- Needed: 400,000 a year, two in each cleaning robot.
- Job: hold a small gear motor that swings a tool drive about an upright pivot, and steady the pivot's upper end.
- Datum: pivot axis, at the level of two pillar tops; x toward the pillars, mm.
- Pivot: fixed tube of 4 diameter, running up through the part.
- Pillars: at (30, 9.5) and (30, -9.5), with pilot holes for 2.2 screws.
- A toothed sector turns about the pivot, its top face 0.2 below the datum: 60 teeth, module 0.7. The motor's pinion has 14 teeth.
- Motor: sits on top, shaft down; boss 4 diameter, two M1.6 threads 9 apart and 2.4 deep.
- The tool drive carries a motor of its own, upright, 33 diameter, its axis 23.5 from the pivot. It rises from 3.4 below the datum to far above the part. On the side brush it swings to within 81.5° of x, on the side of -y; on the mop it stays behind the pivot.
- Torque at the pivot: 0.22 N m, 0.5 N m at most.
- Dry, inside the body.

The part's real task is to keep two gears at their distance: 0.7 × (60 + 14) / 2 = 25.9 mm. One plate therefore holds both the pivot and the motor, so the chassis has little say in the mesh.

At most the teeth push with 0.5 N m / 21 mm = 24 N. The pillar screws stand only 4.1 mm beyond the motor's axis, so this force takes a short way into the chassis. A flat plate of 2.6 mm in glass-filled nylon is stiff enough, and moulding gives all holes in one shot.

The sector passes 0.2 mm below, so nothing may stick out there. The M1.6 heads sink 1.4 mm into the underside. The remaining 1.2 mm lets an M1.6 × 3 screw reach 1.8 mm into the motor.

The pivot hole is 4.1 mm, a light fit on the tube. The outline is a belt round the pivot and both screws, with a radius of 4 mm at all three. A radius of 5 mm round the pivot is too wide for the side brush. At the end of the swing the line from the pivot to the drive's motor then stands 24.25° off the square to the plate's edge, which leaves 23.5 × cos 24.25° - 5 - 16.5 = -0.07 mm: the motor hits the plate. With 4 mm the angle is 26.07°, and 23.5 × cos 26.07° - 4 - 16.5 = 0.6 mm of air. That still leaves 1.95 mm of wall round the hole.

CAD program (build123d, mm):

```python
"""Swing bracket. x and y start at the pivot; z counts from the floor under the robot, so the brief's datum lies at z = 46.6."""

import math
from build123d import *

def polar(r, angle, centre=(0, 0)):
    return centre[0] + r * math.cos(math.radians(angle)), centre[1] + r * math.sin(math.radians(angle))


def bearing_to(a, b):
    return math.degrees(math.atan2(b[1] - a[1], b[0] - a[0]))


WALL = 2
DRAFT = 1
SMALL = dict(d=2.2, length=6.5, head=4.2, high=1.8, clear=2.5, pilot=1.75, boss=4.8, depth=5.6)  # thread-forming screws
MODULE = 0.7
Z_SECTOR = 60
Z_SWING = 14
CENTRES = lambda a, b: MODULE * (a + b) / 2
PIVOT_D = 4
SWING_CENTRES, BRACKET_Z, BRACKET_FEET = CENTRES(Z_SECTOR, Z_SWING), (46.6, 49.2), [(30, 9.5), (30, -9.5)]
CUT = Mode.SUBTRACT


def discs(d, *spots):
    with BuildSketch() as sketch:
        with Locations(*(spots or [(0, 0)])):
            Circle(d / 2)
    return sketch.sketch


def hull(*circles, grow=0):
    """The belt line round circles (x, y, r), listed anticlockwise."""
    pairs = zip(circles, circles[1:] + circles[:1])
    normals = [bearing_to(a, b) - math.degrees(math.acos((a[2] - b[2]) / math.dist(a[:2], b[:2]))) for a, b in pairs]
    with BuildSketch() as sketch:
        with BuildLine():
            for k, here in enumerate(circles):
                following, sweep = circles[(k + 1) % len(circles)], (normals[k] - normals[k - 1]) % 360
                ThreePointArc(*[polar(here[2] + grow, normals[k - 1] + sweep * t, here) for t in (0, 0.5, 1)])
                Line(polar(here[2] + grow, normals[k], here), polar(following[2] + grow, normals[k], following))
        make_face()
    return sketch.sketch


def draw(sketch, start, end, mode=Mode.ADD, draft=DRAFT, on=Plane.XY):
    """Extrudes the sketch from level start to level end above a plane; it narrows on the way by its draft."""
    faces = [face for part in (sketch if isinstance(sketch, list) else [sketch]) for face in (on.offset(start) * part).faces()]
    extrude(Sketch(faces), abs(end - start), dir=on.z_dir * math.copysign(1, end - start), taper=draft, mode=mode)


def plain(sketch, start, end, mode=Mode.ADD, on=Plane.XY):
    """The same without draft."""
    draw(sketch, start, end, mode, 0, on)


def micro_motor_seat(at, angle):
    """Holes for an N20 gear motor on a bracket: boss, and two M1.6 at 9 apart."""
    screws = [polar(way * 4.5, angle, at) for way in (1, -1)]
    plain(discs(4.2, at) + discs(1.8, *screws), *BRACKET_Z, CUT)
    plain(discs(3.5, *screws), BRACKET_Z[0], BRACKET_Z[0] + 1.4, CUT)


def bracket_feet(spots):
    plain(discs(SMALL["clear"], *spots), *BRACKET_Z, CUT)
    plain(discs(SMALL["boss"], *spots), BRACKET_Z[0] + WALL, BRACKET_Z[1], CUT)


with BuildPart() as bracket:
    plain(hull((0, 0, 4), (*BRACKET_FEET[1], 4), (*BRACKET_FEET[0], 4)), *BRACKET_Z)  # narrow at the pivot, where the side brush's motor swings past
    micro_motor_seat((SWING_CENTRES, 0), 0)
    plain(discs(PIVOT_D + 0.1), *BRACKET_Z, CUT)
    bracket_feet(BRACKET_FEET)

result = bracket.part
```
